We need the long top member for each side of a sun lounger's base. Take the top corner of its head end as datum.

- The two corner legs meet it at 0 and 1,520 mm, leaning outward 9 degrees from vertical. They will be cut from whatever section you choose.
- The back hinges on an M6 bolt running crosswise, 240 mm along and 21 mm down. Its nut is only run down snug, to about 400 N.
- A 6063 aluminium rail, 20 mm wide and 30 mm high, is fixed to the inner face from 275 to 1,514 mm, with its top 2 mm down. It brings in the sitter's load: 800 N down, at any point.
- The inner face lies 298 mm from the lounger's centre plane. Nothing but the bolt head may pass 320 mm.

It lives outdoors by a pool. Low mass matters, as one person carries the lounger. Quantity: 40,000 a year.

The worst case is 800 N at mid-length. Treated as a simple beam, the rail sees 800 x 1,520 / 4 = 304 Nm, so depth is worth more than width. I choose a box tube 22 mm wide and 50 mm deep with a 2.5 mm wall: 304 Nm / 3.8 cm³ = 80 MPa. A 1.5 mm wall would see 124 MPa.

6063-T6 aluminium is light, does not rust, and welds to the inner rail of the same alloy. Plain metal has ample margin at 80 MPa. Metal softened by welding bears only about 65 MPa, so the inner rail must take a share, and a slight set beside the welds is possible at full load.

The tube is sawn from stock extrusion. Each end is mitred at 40.5 degrees, half of the 81 degrees between the leg's line and the rail's, so that a leg of the same section meets it edge to edge. The 6.6 mm hinge hole leaves an M6 bolt room after powder coating. It sits 35 mm short of the inner rail, clear of its welds.

The model, in OpenSCAD:

```openscad
// Side rail.

$fn = 96;

HEIGHT = 430;
BASE_L = 1520;
TUBE_W = 22;
TUBE_H = 50;
CORNER = 3;
HEAVY_WALL = 2.5;
RAKE = 9;  // the legs lean outward
MITRE = (90 - RAKE) / 2;
HINGE_Y = 240;
HINGE_Z = 409;
BOLT_HOLE = 6.6;
eps = 0.01;

// A cutter along x.
module cross_hole(y, z, d) {
    translate([0, y, z])
        rotate([0, 90, 0])
            cylinder(d = d, h = 2 * TUBE_W, center = true);
}

module rounded_rect(w, h, r) {
    offset(r = r)
        square([w - 2 * r, h - 2 * r], center = true);
}

// Base tube along y, its outer face on z = 0, mitred at y = 0.
module frame_tube(length, far_mitre) {
    near = TUBE_H * tan(MITRE);
    far = TUBE_H * tan(far_mitre);
    intersection() {
        translate([0, length + eps, -TUBE_H / 2])
            rotate([90, 0, 0])
                linear_extrude(height = length + 2 * eps)
                    difference() {
                        rounded_rect(TUBE_W, TUBE_H, CORNER);
                        rounded_rect(
                            TUBE_W - 2 * HEAVY_WALL,
                            TUBE_H - 2 * HEAVY_WALL,
                            CORNER - HEAVY_WALL
                        );
                    }
        rotate([90, 0, 90])
            linear_extrude(height = 2 * TUBE_W, center = true)
                polygon([
                    [0, 0],
                    [length, 0],
                    [length - far, -TUBE_H],
                    [near, -TUBE_H]
                ]);
    }
}

module rail() {
    difference() {
        frame_tube(BASE_L, MITRE);
        cross_hole(HINGE_Y, HINGE_Z - HEIGHT, BOLT_HOLE);
    }
}

rail();
```
